A plug-in module locks in its bay by itself and is freed with a thumb. This part is the spring and the catch. Millimetres: x right of the centreline, y back from the face, z up.
- Lies inside a side flange with its inner face at x 40.25 and outer face at 41.25.
- Held by two 2.5 rivets at y 63, z 19.3 and 30.2, on dimples that reach in to x 38.75.
- Catch: 8 long, 12 high, centred y 10, z 29, through a 9 x 13 window; 2.8 beyond the flange. The bay's edge pushes it in from behind; it must hold against a forward pull.
- Room between z 13 and 36.5.
- Leaves forward through a panel opening, x 35 to 41.25, z 13 to 26.3.
- Ends in a button with a slot 1 x 7.7 at x 39.25 to 40.25, z 18.1, through a wall at y -6.2 to -7.7 and a rib at y -14.55 to -15.45; room to y -18.5.
- Thumb force: 20 N at most.
- 100,000 a year.

Spring and catch can be one stamping. I use 420 stainless, 0.8 thick, formed soft in a progressive die and then hardened.

The leaf is 22.5 wide and bends from about y 57. With the thumb 70 away its stiffness is 3 x 200,000 x 0.96 / 70³ = 1.7 N/mm. Sinking the catch by 2.8 takes about 4.6 mm and 8 N, which leaves room for preload under 20 N. At the stop the root sees about 300 MPa, so annealed strip would have little left.

A 15 degree crank brings the leaf from the dimples out to the flange, where it rests. The catch is a louvre 3.8 high. Its front edge is cut free and stands square, to hold; behind it a slope of about 25 degrees lets the bay's edge push it in.

Ahead of the panel the leaf narrows to a blade 7.6 wide. Four barbs of 0.3 catch behind the button's wall and rib.

CAD program (FreeCAD, mm):

```python
"""Latch leaf. Lies in the xy plane: x is the product's y, y its z, and the catch rises outward. z 0 is the product's x 39.45."""

from math import radians, tan
import FreeCAD as App
import Part
from FreeCAD import Vector

HEIGHT = 40
CORNER = 1.5
LEAF_T, LEAF_R, LEAF_Z, LEAF_Y, LEAF_ROOT, LEAF_CRANK = 0.8, 2, (13.5, 36), (2.5, 69), 57, 15  # behind the panel
RIVET_Y = 63
RIVET_ZS = (19.3, 30.2)
RIVET_HOLE = 2.6
DIMPLE_H = 1.5
CATCH_Y, CATCH_Z, CATCH_L, CATCH_W, CATCH_H = 6, 29, 12, 8, 3.8
BUTTON_Y = (-20, -6.2)
BUTTON_Z = 18.1
BUTTON_WALL = 1.5
NECK_Z = (23.5, 25.5)  # the leaf's upper edge at the button and at the panel
BLADE_W = 7.6
BARB = 0.3
BUTTON_RIB = 0.9
BUTTON_RIB_Y = -15


def prism(points, direction):
    return Part.Face(Part.makePolygon(points + points[:1])).extrude(direction)


def leaf_outline():
    """In y and z: the leaf, its neck, and the blade, whose barbs catch behind the button's rear wall and rib."""
    shoulder, tip, w = BUTTON_Y[1] + 0.2, BUTTON_Y[0] + BUTTON_WALL + 0.5, BLADE_W / 2
    barbs = (BUTTON_Y[1] - BUTTON_WALL - 0.2, BUTTON_RIB_Y - BUTTON_RIB / 2 - 0.2)
    edge = [(shoulder, w), (barbs[0], w), (barbs[0], w + BARB), (barbs[0] - 3, w), (barbs[1], w), (barbs[1], w + BARB), (tip, w - BARB)]
    return ([(shoulder, LEAF_Z[0]), (LEAF_Y[1], LEAF_Z[0]), (LEAF_Y[1], LEAF_Z[1]), (LEAF_Y[0], LEAF_Z[1]),
             (LEAF_Y[0], NECK_Z[1]), (0, NECK_Z[1]), (shoulder, NECK_Z[0])]
            + [(y, BUTTON_Z + w) for y, w in edge] + [(y, BUTTON_Z - w) for y, w in reversed(edge)])


def folded_sheet():
    """The leaf's sheet: cranked from the dimples out to the flange."""
    crank = LEAF_ROOT - DIMPLE_H / tan(radians(LEAF_CRANK))
    lean = LEAF_T / 2 * tan(radians(LEAF_CRANK / 2))  # the bends' corners lie on the bisectors
    top = [(BUTTON_Y[0], LEAF_T), (crank + lean, LEAF_T),
           (LEAF_ROOT + lean, LEAF_T - DIMPLE_H), (LEAF_Y[1], LEAF_T - DIMPLE_H)]
    bottom = [(BUTTON_Y[0], 0), (crank - lean, 0), (LEAF_ROOT - lean, -DIMPLE_H), (LEAF_Y[1], -DIMPLE_H)]
    sheet = prism([Vector(x, 0, z) for x, z in top + bottom[::-1]], Vector(0, HEIGHT, 0))
    bends = [(top[1], LEAF_R + LEAF_T), (bottom[1], LEAF_R), (top[2], LEAF_R), (bottom[2], LEAF_R + LEAF_T)]
    for (x, z), r in bends:
        corner = Vector(x, HEIGHT / 2, z)
        edge = min(sheet.Edges, key=lambda e: e.CenterOfMass.distanceToPoint(corner))
        sheet = sheet.makeFillet(r, [edge])
    return sheet


# a ramp along x, with both ends sloped at 45 degrees
y0, y1 = CATCH_Z - CATCH_L / 2, CATCH_Z + CATCH_L / 2
ramp = prism(
    [Vector(CATCH_Y, y0, 0), Vector(CATCH_Y + CATCH_W, y0, 0), Vector(CATCH_Y, y0, CATCH_H)],
    Vector(0, CATCH_L, 0),
)
ends = prism(
    [Vector(CATCH_Y, y0, 0), Vector(CATCH_Y, y1, 0),
     Vector(CATCH_Y, y1 - CATCH_H, CATCH_H), Vector(CATCH_Y, y0 + CATCH_H, CATCH_H)],
    Vector(CATCH_W, 0, 0),
)
hood = ramp.common(ends)

depth = DIMPLE_H + LEAF_T
flat = prism([Vector(x, y, -depth) for x, y in leaf_outline()], Vector(0, 0, 2 * depth))
corners = [(LEAF_Y[0], LEAF_Z[1]), (LEAF_Y[1], LEAF_Z[1]), (LEAF_Y[1], LEAF_Z[0])]
flat = flat.makeFillet(CORNER, [
    e for e in flat.Edges
    if (round(e.CenterOfMass.x, 3), round(e.CenterOfMass.y, 3)) in corners
])
for z in RIVET_ZS:
    flat = flat.cut(Part.makeCylinder(RIVET_HOLE / 2, HEIGHT, Vector(RIVET_Y, z, -HEIGHT / 2)))

leaf = (
    folded_sheet()
    .common(flat)
    .fuse(hood.translated(Vector(0, 0, LEAF_T)))
    .cut(hood)
    .removeSplitter()
)

result = leaf
Part.show(result)
```
